- Carries a forklift's fork carrier on a side-shift shaft.
- Datum: the shaft's axis.
- In it sit a plain bush, 90 mm outside and 46 long, and a 7 mm wiper of the same diameter at each end; all are pressed in.
- The bush is greased through an M6 nipple, reached from the side away from the forks.
- A steel carriage bar, 127 mm high, has its flat face 72 mm from the datum. The flat is 111 mm high; on one side it ends as near as 44 mm from the datum's level, at a step along which the fork hooks slide.
- Load: 32 kN, mostly square to that face, while the lug slides 100 mm each way.
- At two of the four lugs in a truck, a fixed tie passes 70 mm below the datum.
- 160 a year.

Bush and wipers add up to 60 mm, so the lug is cut from 60 mm S355 plate and needs no facing in length. Only the 90 mm seat is bored, because the press fits depend on it. A 1 mm chamfer at each end leads in the bush and the wipers. The bush needs only one, but with the other end left sharp, the wiper there would be pressed in over a bare edge.

The head is 124 mm round, which leaves 17 mm of wall beside the bore. Two such walls, 60 mm long, carry 32 kN at about 16 MPa. The stiffness keeps the bush round, and 8 mm remain to the fixed tie.

A neck 74 mm wide runs to the carriage bar and is welded there, inside the bar's 111 mm flat. Beside the step for the fork hooks, 7 mm remain for the weld. Opposite the neck, an M6 thread and a 5 mm hole lead grease to the middle of the bush.

The model, in build123d:

```python
"""Shift lug."""

from build123d import *

CUT = Mode.SUBTRACT
FLOOR_T = 80
SHAFT_Y = 1888
BUSH_D = 90
SHIFT_LUG_T = 60
SHIFT_LUG_R = 62
SHIFT_LUG_NECK = 74
CARRIER_Y = 1960


def facing(origin, way, x_dir=None):
    return Location(Plane(origin, x_dir=x_dir or ((0, 1, 0) if abs(way[0]) > 0.5 else (1, 0, 0)), z_dir=way))


def on(seat, spots, lift=0):
    return [seat * Pos(u, v, lift) for u, v in spots]


NIPPLE_SEAT = facing((-SHIFT_LUG_R, 0, SHIFT_LUG_T / 2), (-1, 0, 0))


def outline(*points):
    """A polygon; a third number rounds that corner."""
    with BuildSketch() as sketch:
        Polygon(*[p[:2] for p in points], align=None)
        for p in points:
            if len(p) > 2:
                fillet(sketch.vertices().sort_by_distance((*p[:2], 0))[0], p[2])
    face = sketch.faces()[0]
    return face if face.normal_at().Z > 0 else -face


def rectangle(x0, x1, y0, y1, r=0):
    return outline(*[(x, y, r)[:3 if r else 2] for x, y in ((x0, y0), (x1, y0), (x1, y1), (x0, y1))])


def prism(face, z0, z1, seat=Location(), mode=Mode.ADD):
    extrude(face.moved(seat * Pos(0, 0, z0)), z1 - z0, dir=Plane(seat).z_dir, mode=mode)


def rod(d, z0, z1, spots=((0, 0),), seat=Location(), mode=Mode.ADD):
    with Locations(*on(seat, spots, (z0 + z1) / 2)):
        Cylinder(d / 2, z1 - z0, mode=mode)


def holes(d, spots):
    """Through a plate."""
    rod(d, -1, FLOOR_T + 1, spots, mode=CUT)


def drilled(d, depth, seats, spots=((0, 0),)):
    """Into the faces that the seats lie on."""
    with Locations(*[at for seat in seats for at in on(seat, spots, (0.5 - depth) / 2)]):
        Cylinder(d / 2, depth + 0.5, mode=CUT)


def lead_in(part, d, size=1):
    """Chamfers both mouths of each bore of that diameter."""
    chamfer(part.edges().filter_by(GeomType.CIRCLE).filter_by(lambda e: abs(2 * e.radius - d) < 0.01), size)


with BuildPart() as lug:
    prism(rectangle(0, CARRIER_Y - SHAFT_Y, -SHIFT_LUG_NECK / 2, SHIFT_LUG_NECK / 2), 0, SHIFT_LUG_T)
    rod(2 * SHIFT_LUG_R, 0, SHIFT_LUG_T)
    holes(BUSH_D, [(0, 0)])
    lead_in(lug, BUSH_D)
    drilled(6, 12, [NIPPLE_SEAT])
    drilled(5, SHIFT_LUG_R, [NIPPLE_SEAT])

result = lug.part
```
